In a sorting box, each long row is split into compartments by loose cross plates that the user pulls out to make room for longer items. Two million are needed a year, at the lowest cost.

Requirements, heights measured from the row's floor:
- The row is 52.6 mm wide at the floor and 53.5 mm at the rim, 54 mm up. A lid closes 0.1 mm above the rim.
- Floor and row walls meet in a 0.7 mm radius.
- Each end enters an upright slot between ribs that stand 3 mm out from the wall. The slot is 1.4 mm wide at the floor and 2.34 mm at the rim.
- It goes in and out from above with two fingers, and should not rattle or drop out too easily with the lid open.
- Box on end, with five compartments' contents resting on one plate: 6.3 N, spread over its face.

A load of 6.3 N across a 47.5 mm span bends a 1.2 mm polypropylene plate by about 1.1 mm, which the 3 mm ribs still hold. At 0.8 mm it would bend 3.8 mm. So the plate is 1.2 mm thick, injection moulded lying flat in a many-cavity mould.

It is 54 mm high and tapers less than the row: 52.0 mm wide at the foot, with 0.3 mm of play a side to locate it, and 52.3 mm at the top, with 0.6 mm. That upper gap hides a gate vestige of up to 0.5 mm on the side edge. Lower corners of 2 mm radius find the slot and clear the floor's radius.

The slot widens upward, so a plain plate would wobble. Domed pips on both faces, 20 mm up, make it 0.08 mm tight there. Moulding scatter is as large, so the grip needs tuning on first samples. Three raised lines on each face, 0.3 mm proud below the top edge, give the fingers hold.

The part in CadQuery (millimetres):

```python
"""Divider. Lies flat; y runs up from its lower edge."""

from math import radians, tan
import cadquery as cq

PITCH_Y = 54.5
DRAFT = 0.5  # deep faces, in polished steel
SLOPE = tan(radians(DRAFT))
PLAY = 0.3  # running and sliding fits
WALL = 1.5
WEB_T = 1  # the three long walls, at their tops
RIM_Z = 57
FOOT_H = 1.5  # the foot bead; in a stack it stands round the crown of the lid below
FLOOR_Z = FOOT_H + WALL
DEPTH = RIM_Z - FLOOR_Z
SPREAD = 2 * DEPTH * SLOPE  # what draft adds to a wall at its root
DIVIDER_T = 1.2
GATE_ROOM = 0.6  # end play at the rim, where the gate's vestige stands up to 0.5 proud of a side edge
DIVIDER_W = PITCH_Y - WEB_T - 2 * GATE_ROOM
DIVIDER_FOOT_W = PITCH_Y - WEB_T - SPREAD - 2 * PLAY
DIVIDER_R = 2  # lower corners
SLOT_PLAY = 0.2  # at the floor
PIP_Y, PIP_IN, PIP_R, PINCH = 20, 1.2, 2, 0.08  # domed friction pips, low down where the walls stay put
PIP_H = (SLOT_PLAY + PINCH) / 2 + PIP_Y * SLOPE
GRIP_LENGTHS, GRIP_TOP, GRIP_PITCH = (26, 20, 14), 4.5, 3
GRIP_W, GRIP_H, GRIP_ANGLE = 1.6, 0.3, 30

ball = cq.Workplane("XY", origin=(0, 0, DIVIDER_T / 2 + PIP_H - PIP_R)).sphere(PIP_R)
pip = (
    cq.Workplane("XY", origin=(0, 0, DIVIDER_T / 2))
    .box(2 * PIP_R, 2 * PIP_R, PIP_R, centered=(True, True, False))
    .intersect(ball)
)
pips = pip.union(pip.mirror("XY"))

foot = DIVIDER_FOOT_W / 2
divider = (
    cq.Workplane("XY", origin=(0, 0, -DIVIDER_T / 2))
    .polyline([(-foot, 0), (foot, 0), (DIVIDER_W / 2, DEPTH), (-DIVIDER_W / 2, DEPTH)])
    .close()
    .extrude(DIVIDER_T)
    .edges("|Z")
    .edges("<Y")
    .fillet(DIVIDER_R)
)
for x in (foot - PIP_IN, PIP_IN - foot):
    divider = divider.union(pips.translate((x, PIP_Y, 0)))

# grip lines on both faces
for i, length in enumerate(GRIP_LENGTHS):
    grip = (
        cq.Workplane("XY", origin=(0, DEPTH - GRIP_TOP - i * GRIP_PITCH, 0))
        .slot2D(length, GRIP_W)
        .extrude(DIVIDER_T / 2 + GRIP_H, both=True, taper=GRIP_ANGLE)
    )
    divider = divider.union(grip)

result = divider
```
